This is the connector wall of a sealed electronics box on a small boat, 50 a year.

Datum: the middle of the wall's lower edge; x across, z up.
- It closes the end of a welded aluminium trough: 206 mm wide and 95 mm high outside, 3 mm sheet, 6 mm outside radius at the lower corners.
- A frame for the lid fills the top 11 mm behind the wall.
- A circuit board lies inside with its top at z = 56, and needs free height above it for plugs.
- Eight M12 x 1 panel sockets screw into the wall and seal by an O-ring under a 14 mm hexagon. Their shanks are 8 mm long.
- The cable plugs have rings 15.2 mm across, turned by hand.
- Port and starboard leads form two separate groups.
- IP67: 10 kPa outside. Spray, brackish water.

Water pressure hardly matters here: 10 kPa on a 95 mm span bends a 4 mm wall to less than 10 MPa, even between the socket holes. The socket threads decide the thickness. With a 1 mm pitch, 4 mm gives four full turns and needs no nuts inside.

I laser cut the plate from 5052 aluminium, which welds to the trough without fuss. It is 206 x 95 mm, with 6 mm radii at the lower corners to follow the trough's bends.

The sockets stand in one row at z = 77. Their holes end 1 mm below the lid's frame, and some 15 mm stays free over the board. The pitch of 18.5 mm leaves 3.3 mm between neighbouring plug rings, and the middle place stays empty to part the two groups of four.

The threads are cut after welding, so that heat cannot distort them. The finished box is then anodised.

CAD program (build123d, mm):

```python
"""Box aft plate. It lies flat: x across, y up the wall from the middle of its lower edge, and the thickness along z.
The heights named _Z count from the boat's own zero; the wall's lower edge lies at PLATE_Z."""

from build123d import *

SHEET = 3
THICK = 4
DECK_Z = 280
BAR_H = 15
BAR_TOP = DECK_Z + BAR_H
PLATE_Z = BAR_TOP + SHEET
BOX_W = 206
BOX_H = 95
SOCKET_Z, SOCKET_PITCH_X, SOCKETS = 375, 18.5, 4  # M12 x 1 sockets, IEC 61076-2-101; so many each side


def outline(points, plane=Plane.XY):
    """A sketch through (u, v) or (u, v, corner radius)."""
    area = sum(a[0] * b[1] - a[1] * b[0] for a, b in zip(points, [*points[1:], points[0]]))
    with BuildSketch(plane) as sketch:
        Polygon(*[p[:2] for p in (points if area > 0 else points[::-1])], align=None)
        for u, v, *radius in points:
            if radius and radius[0]:
                fillet(sketch.vertices().sort_by_distance((u, v, 0))[0], radius[0])
    return sketch.sketch


def drills(places, d, plane=Plane.XY):
    """A sketch of equal holes."""
    with BuildSketch(plane) as sketch, Locations(*places):
        Circle(d / 2)
    return sketch.sketch


def socket_row():
    return [k * SOCKET_PITCH_X for k in range(-SOCKETS, SOCKETS + 1) if k]


holes = [(x, SOCKET_Z, 12) for x in socket_row()]

with BuildPart() as plate:
    extrude(outline([(-BOX_W / 2, 0, 2 * SHEET), (BOX_W / 2, 0, 2 * SHEET), (BOX_W / 2, BOX_H), (-BOX_W / 2, BOX_H)]), amount=THICK)
    for x, z, d in holes:
        extrude(drills([(x, z - PLATE_Z)], d), amount=THICK, mode=Mode.SUBTRACT)

result = plate.part
```
